On each side of a robot's forearm a toothed belt runs in the open, and it must be closed against paint mist, dust and fingers. From the point where the wrist's bend axis leaves the forearm's side face, with x toward the elbow, that face has a radius of 81 mm, then narrows to 138 mm high at x = 45 and 114 mm at its end, x = 257, where both corners are rounded to 44 mm, and has M4 threads at (−73, 0), (172, ±53) and (249, 0). Standing on it are a bearing flange 126 mm across and 11 mm high with its screws, a pulley with belt 50 mm across and 27 mm high at zero, and a motor pulley 43 mm across and 28 mm high, at x = 140 on one side and 205 on the other, over a motor plate that is 48 mm long in x, 92 mm across and 9 mm high with its screws, and slides 2 mm either way along x; the cover may rise 78 mm, and 800 are needed a year.

The face is symmetrical about x, and only the place of the motor pulley and its plate differs between the sides. One cover long enough for both places therefore serves left and right, from a single pattern.

It is a sand casting in A356 with a 5 mm wall, which stands knocks in a cell. Only the rim is milled; it is bedded in liquid gasket.

The main height is 37 mm. Inside that leaves 32 mm, 4 mm over the tallest pulley, and the cover uses half of the room allowed. Up to 25 mm it keeps the full outline. Above that it steps in by about 12 mm. The sides have 3° of draft below the step and 20° above it.

Four bosses carry the screws. Their heads sink into 9 mm counterbores and clamp 12 mm of metal, so no screw head sticks out to catch a hose. A disc and a panel on top stand 2 mm proud.

The model, in CadQuery:

```python
"""Wrist cover."""

import math
import cadquery as cq


def corners_of(dx, dy, x=0, y=0):
    return [(x + u * dx / 2, y + v * dy / 2) for u, v in ((1, 1), (-1, 1), (-1, -1), (1, -1))]


def outline(points, z, by=0):
    """An anticlockwise outline with rounded corners (x, y, r) at height z, moved inward."""
    arcs = []
    for k, (x, y, r) in enumerate(points):
        here = cq.Vector(x, y)
        a = (here - cq.Vector(*points[k - 1][:2])).normalized()
        b = (cq.Vector(*points[(k + 1) % len(points)][:2]) - here).normalized()
        out_a, out_b = cq.Vector(a.y, -a.x), cq.Vector(b.y, -b.x)
        bend = math.copysign(r, a.cross(b).z)  # negative in a hollow corner
        centre = here - (out_a + out_b) * (bend / (1 + a.dot(b)))
        arcs.append([centre + way * (bend - by) for way in (out_a, (out_a + out_b).normalized(), out_b)])

    last = arcs[0][0]
    wire = cq.Workplane("XY", origin=(0, 0, z)).moveTo(last.x, last.y)
    for start, middle, end in arcs:
        if (start - last).Length > 1e-5:
            wire = wire.lineTo(start.x, start.y)
        wire = wire.threePointArc((middle.x, middle.y), (end.x, end.y))
        last = end
    return wire.close()


def rounded_box(dx, dy, radius, x=0, y=0):
    return [(*p, radius) for p in corners_of(dx, dy, x, y)]


def spin(points):
    """Revolves a half section (radius, height) about the z axis."""
    return cq.Workplane("XZ").polyline(points).close().revolve(360, (0, 0, 0), (0, 1, 0))


def dome(profile, height, draft, radius):
    """A drafted extrusion with a rounded top edge."""
    return profile.extrude(height, taper=draft).faces(">Z").edges().fillet(radius)


COVER_WALL = 5
COVER_STOCK = 2
FORK_R = 81
FORK_END, FORK_NECK, FORK_TAIL, FORK_TAIL_ROUND, FORK_SHOULDER = 257, 69, 57, 44, 22
FORK_KNEE = FORK_R * math.tan(math.radians(FORK_SHOULDER / 2))
FORK_DIP = FORK_KNEE + (FORK_R - FORK_NECK) / math.tan(math.radians(FORK_SHOULDER))
FORK_HALF = [(FORK_END, FORK_TAIL, FORK_TAIL_ROUND), (FORK_DIP, FORK_NECK, 60), (FORK_KNEE, FORK_R, FORK_R), (-FORK_R, FORK_R, FORK_R)]
FORK = FORK_HALF + [(x, -y, r) for x, y, r in FORK_HALF[::-1]]
COVER_BLEND = 2
COVER_STEP, COVER_H, COVER_INSET, COVER_DISC, COVER_GRIP = 25, 37, 12, (57, 2), 12
COVER_PANEL = (124, 42, 12, 158)  # the raised panel on the tail: long, high, corner, x
COVER_SPOTS = [(-73, 0), (172, 53), (172, -53), (249, 0)]
COVER_HOLE, COVER_SEAT = 4.5, 9


def wrist_cover_outside():
    cover = dome(outline(FORK, -COVER_STOCK), COVER_STEP + COVER_STOCK, 3, 7)
    cover = cover.union(dome(outline(FORK, COVER_STEP - 4, COVER_INSET - 2), COVER_H - COVER_STEP + 4, 20, 6))

    # Round the seam where the upper dome meets the step
    step = cover.faces("|Z").faces(">Z[-2]")
    seam = [edge for wire in step.val().innerWires() for edge in wire.Edges()]
    cover = cover.newObject(seam).fillet(COVER_BLEND)

    top = COVER_H + COVER_DISC[1]
    disc = spin([(0, COVER_H - 1), (COVER_DISC[0] + 3, COVER_H - 1), (COVER_DISC[0] - 2, top), (0, top)])
    cover = cover.union(disc.faces(">Z").edges().fillet(5))
    return cover.union(dome(outline(rounded_box(*COVER_PANEL), COVER_H - 1), COVER_DISC[1] + 1, 30, 1.5))


def wrist_cover_room():
    floor = COVER_H - COVER_WALL
    room = (
        dome(outline(FORK, -COVER_STOCK, COVER_WALL), COVER_STEP + COVER_STOCK - COVER_WALL, 3, 3)
        .union(dome(outline(FORK, COVER_STEP - COVER_WALL - 2, COVER_INSET + 3), COVER_H - COVER_STEP + 2, 20, 3))
        .union(spin([(0, floor - 1), (COVER_DISC[0], floor - 1), (COVER_DISC[0] - 5, floor + COVER_DISC[1]), (0, floor + COVER_DISC[1])]))
        .union(dome(outline(rounded_box(*COVER_PANEL), floor - 1, 2), COVER_DISC[1] + 1, 30, 1.5))
    )
    # Leave the screw posts standing
    for x, y in COVER_SPOTS:
        room = room.cut(cq.Workplane(obj=cq.Solid.makeCone(7.5, 9.5, COVER_H, cq.Vector(x, y, -COVER_STOCK))))
    return room


def make_wrist_cover():
    stock = cq.Workplane("XY", origin=(0, 0, -10)).box(600, 400, 10, centered=(True, True, False))
    seats = (
        cq.Workplane("XY", origin=(0, 0, COVER_GRIP))
        .pushPoints(COVER_SPOTS)
        .circle(COVER_SEAT / 2)
        .extrude(COVER_H - COVER_GRIP)
    )
    holes = cq.Workplane("XY").pushPoints(COVER_SPOTS).circle(COVER_HOLE / 2).extrude(COVER_GRIP)
    return wrist_cover_outside().cut(wrist_cover_room()).cut(stock).cut(seats).cut(holes)


result = make_wrist_cover()
```
